This is one of the two crossing blades of household tailor's scissors, the one the fingers drive. Positions are from the pivot axis, with y toward the tip and x across; the inner face faces the other blade.

- At least 100 mm of edge, on the -x side, cutting cloth to the tip.
- The other blade, equally stiff, may touch it only 10 mm behind the pivot and where the edges cross. A 100 N pull at the pivot must not close the space between.
- A post stands in it without turning: spigot 5.4 mm across, 4.8 mm over two flats facing x, 2.4 mm long. A 6.4 mm shoulder and a 6.9 mm screw head clamp the blade.
- A plastic finger loop is moulded on behind. The fingers press toward +x along a line from (3, -59) to (12, -91) with 150 N, at worst all at the rear end.
- Damp hands; no rust.
- 200,000 a year.

The edge must last and the steel must not rust, so I take 420 stainless, blanked from strip and hardened to about 55 HRC. The finished thickness is 2.8 mm. That is 0.4 mm more than the spigot's length, so the screw clamps the blade and not the post.

A 0.4 mm bow from 10 mm behind the pivot to the tip keeps the faces apart. It strains the steel by only 0.024%, too little to set cold, so the blade hardens shut in the bowing die. The 30 degree bevel ends in a 60 degree facet 0.6 mm high, because a thinner wedge would nick.

The pivot hole has two flats and 0.15 mm of play on the spigot. Behind it the tang forks, and one prong follows the side that the fingers press on. At its narrowest it is 3.6 mm wide: 150 N at its end, 16 mm out, gives 400 MPa. A 4.5 mm hole lets the plastic lock on.

The part in CadQuery (millimetres):

```python
"""Finger blade."""

import math
import cadquery as cq

BLADE_T = 2.8
HALF_W = 7.7                    # half the width at the pivot
HEEL_X, HEEL_Y, TIP_Y = 7.5, 14.5, 126.5  # where the edge begins and ends; the bevel stops square at the heel
EDGE_CROWN = 1.3                # the edge curves out by this much at its middle
BEVEL = 30                      # the wide bevel, in degrees to the inner face; the finger blade's lies underneath
FACET, FACET_H = 60, 0.6        # the steep, narrow facet that cuts: degrees to the inner face, and height
OVERLAP = 1                     # the edges cross by this much at the tips
EDGE_STOCK = 0.6                # the blank stands so far beyond the edge, so that the bevel takes off its sheared rim
RIDE_Y, BOW = -10, 0.4
FRONT = [(HALF_W, HEEL_Y + 0.5, 1.5), (HEEL_X + EDGE_STOCK, HEEL_Y + 1.5, 1.5), (7.1, 71, 1000), (OVERLAP / 2 + EDGE_STOCK, TIP_Y, 0.8)]
FINGER_SHANK = [(-HALF_W, -13, 12), (-4, -24.5, 2)]
FINGER_BACK = [(13, -40.5, 10), (HALF_W, -22, 20), (HALF_W, 30, 500), (7, 82, 450), (4.5, 118.5, 27), (0.9, TIP_Y, 1)]
FINGER_TANG = [(-13.5, -40, 1.5), (-11, -43, 1.5), (-5.5, -39.5, 7), (4.7, -43.3, 12), (11, -77, 60), (16.3, -93.5, 1.7),
               (19.9, -92.3, 1.7), (14.8, -77, 4), (18, -70.5, 3)]
ANCHOR_D, FINGER_ANCHOR = 4.5, (-2.5, -34.5)  # the plastic runs through this hole
FINGER_ROWS = [(-x, y, r) for x, y, r in FRONT[::-1]] + FINGER_SHANK + FINGER_TANG + FINGER_BACK
SPIGOT_D = 5.4
SPIGOT_AF = 4.8
KEY_PLAY = 0.15                 # of the spigot in the finger blade's punched hole, until it is clamped
KEY_D, KEY_AF = SPIGOT_D + KEY_PLAY, SPIGOT_AF + KEY_PLAY


def outline(rows):
    """A face with a straight side between each two rows, and rounded corners."""
    sketch = cq.Sketch().face(cq.Wire.makePolygon([cq.Vector(x, y, 0) for x, y, _ in rows], close=True))
    for x, y, radius in rows:
        sketch = sketch.vertices(cq.selectors.NearestToPointSelector((x, y, 0))).fillet(radius).reset()
    return sketch


def flatted(diameter, across):
    """A circle with two flats, which face x."""
    return cq.Sketch().circle(diameter / 2).rect(across, 2 * diameter, mode="i")


def bow_height(y):
    """How far a blade's inner face lies back from the plane where the blades meet."""
    return 4 * BOW * (y - RIDE_Y) * (TIP_Y - y) / (TIP_Y - RIDE_Y) ** 2


def cutting_edge():
    """The edge from heel to tip, on the bowed inner face."""
    tip_x = OVERLAP / 2
    points = [(HEEL_X, HEEL_Y), ((HEEL_X + tip_x) / 2 + EDGE_CROWN, (HEEL_Y + TIP_Y) / 2), (tip_x, TIP_Y)]
    return cq.Edge.makeThreePointArc(*[cq.Vector(-x, y, -bow_height(y)) for x, y in points])


def bowed(thickness):
    """A wide plate under the blade's inner face: flat behind the ride, bowed ahead of it."""
    reach = TIP_Y + 10
    inner = [(y, -bow_height(y)) for y in (RIDE_Y, TIP_Y / 2, reach)]
    outer = [(y, z - thickness) for y, z in inner]
    return (
        cq.Workplane("YZ", origin=(-reach / 2, 0, 0))
        .moveTo(-reach, 0)
        .lineTo(*inner[0])
        .threePointArc(inner[1], inner[2])
        .lineTo(*outer[2])
        .threePointArc(outer[1], outer[0])
        .lineTo(-reach, -thickness)
        .close()
        .extrude(reach)
    )


def blade():
    edge = cutting_edge()
    facet_w = FACET_H / math.tan(math.radians(FACET))
    bevel_w = facet_w + BLADE_T / math.tan(math.radians(BEVEL))

    # Outline and holes
    below = cq.Workplane("XY", origin=(0, 0, -2 * BLADE_T))
    profile = outline(FINGER_ROWS).push([FINGER_ANCHOR]).circle(ANCHOR_D / 2, mode="s").reset()
    blank = below.placeSketch(profile).extrude(4 * BLADE_T)
    key = below.placeSketch(flatted(KEY_D, KEY_AF)).extrude(4 * BLADE_T)

    # Cutting facet and bevel, run along the edge and out past the tip
    along = edge.tangentAt(0)
    section = cq.Plane(origin=edge.startPoint(), xDir=along.cross(cq.Vector(0, 0, -1)), normal=along * -1)
    center = edge.arcCenter()
    bevel = (
        cq.Workplane(section)
        .polyline([(facet_w, -FACET_H), (bevel_w, -FACET_H), (bevel_w, FACET_H + BLADE_T), (-bevel_w, FACET_H + BLADE_T),
                   (-facet_w, FACET_H)])
        .close()
        .revolve(10, section.toLocalCoords(center).toTuple(), section.toLocalCoords(center + edge.normal()).toTuple())
    )
    return bowed(BLADE_T).intersect(blank).cut(key).cut(bevel)


result = blade()
```
